- Covers the metal side of a rental robot's waist joint. It takes the scuffs, and is changed when worn.
- Datum: the joint's pitch axis; x outward along it, y back, z up.
- It lies on a flat at x = 57. That face is round below, radius 32 about the axis, and widens to y = ±42 at its top, z = 52.
- M3 threads in the flat at y = ±27, z = 33.
- The face has a bore on the axis, and sunk screw heads that stay below the surface.
- The same piece must fit the left and the right side.
- No load but knocks and rubbing, indoors.
- 200 a year; it must come off with one hex key.

At 200 a year a mould for a wear piece is hard to justify, so I print it in PA12 powder and dye it black. The colour soaks in, and light scuffs show less than on paint.

It is an 11 mm pad that follows the metal's outline and ends 1 mm short of its top. The outer edge is rounded by 5 mm, so it slides off what it brushes against instead of catching.

Two M3 cap screws hold it. Their heads sit deep in the pad with 4 mm of nylon under them, out of reach of knocks. The outline and both holes are symmetric about y = 0, so one piece turned round fits the other side.

A long opening over the axis and a notch in the top edge take out material. Both widen toward the outside.

The part in FreeCAD (millimetres):

```python
"""Waist cover."""

import FreeCAD as App
import Part
from FreeCAD import Vector
from math import acos, atan2, cos, dist, pi, sin

WAIST_ROLL_Z, WAIST_RISE, WAIST_YAW_Z = 960, 86, 1097
X = Vector(1, 0, 0)


def belt(x, *wheels):
    """The outline drawn anticlockwise round wheels (y, z, r), in the plane across X at x."""
    normals = []
    for a, b in zip(wheels, wheels[1:] + wheels[:1]):
        normals.append(atan2(b[1] - a[1], b[0] - a[0]) - acos((a[2] - b[2]) / dist(a[:2], b[:2])))
    on = lambda w, angle: Vector(x, w[0] + w[2] * cos(angle), w[1] + w[2] * sin(angle))
    edges = []
    for k, wheel in enumerate(wheels):
        come, go = normals[k - 1], normals[k]
        sweep = (go - come) % (2 * pi)
        edges.append(Part.Arc(on(wheel, come), on(wheel, come + sweep / 2), on(wheel, go)).toShape())
        edges.append(Part.LineSegment(on(wheel, go), on(wheels[(k + 1) % len(wheels)], go)).toShape())
    return Part.Wire(edges)


PILOT = 1  # the metal's top lies so far above WAIST_YAW_Z
YOKE_OUT = 57
YOKE_TOP = WAIST_YAW_Z + PILOT - WAIST_ROLL_Z - WAIST_RISE


def window(outer, inner, *wheels, flare=2.0):
    """An opening round wheels (y, z, r) that widens toward the outside."""
    sections = [belt(x, *((y, z, r + more) for y, z, r in wheels)) for x, more in ((outer, flare), (inner, -flare / 2))]
    return Part.makeLoft(sections, True, True)


def clear(seat, hole, room, grip, above, past):
    """A clearance hole, with a counterbore that reaches so far above the seat."""
    shank = Part.makeCylinder(hole / 2, grip + past + above, seat - X * (grip + past), X)
    head = Part.makeCylinder(room / 2, above, seat, X)
    return shank.fuse(head)


cover = Part.Face(belt(YOKE_OUT, (0, 0, 32), (35, YOKE_TOP - 8, 7), (-35, YOKE_TOP - 8, 7))).extrude(X * 11)
rim = [e for e in cover.Edges if abs(e.CenterOfMass.x - (YOKE_OUT + 11)) < 1e-4]
cover = cover.makeFillet(5, rim)
cover = cover.cut(window(YOKE_OUT + 12, YOKE_OUT - 1, (0, 45, 4), (9, 58, 6), (-9, 58, 6)))
cover = cover.cut(window(YOKE_OUT + 12, YOKE_OUT - 1, (0, -2, 15), (0, 18, 9)))
for y in (-27, 27):
    cover = cover.cut(clear(Vector(YOKE_OUT + 4, y, 33), 3.4, 6, 4, 10, 0.5))

result = cover
Part.show(result)
```
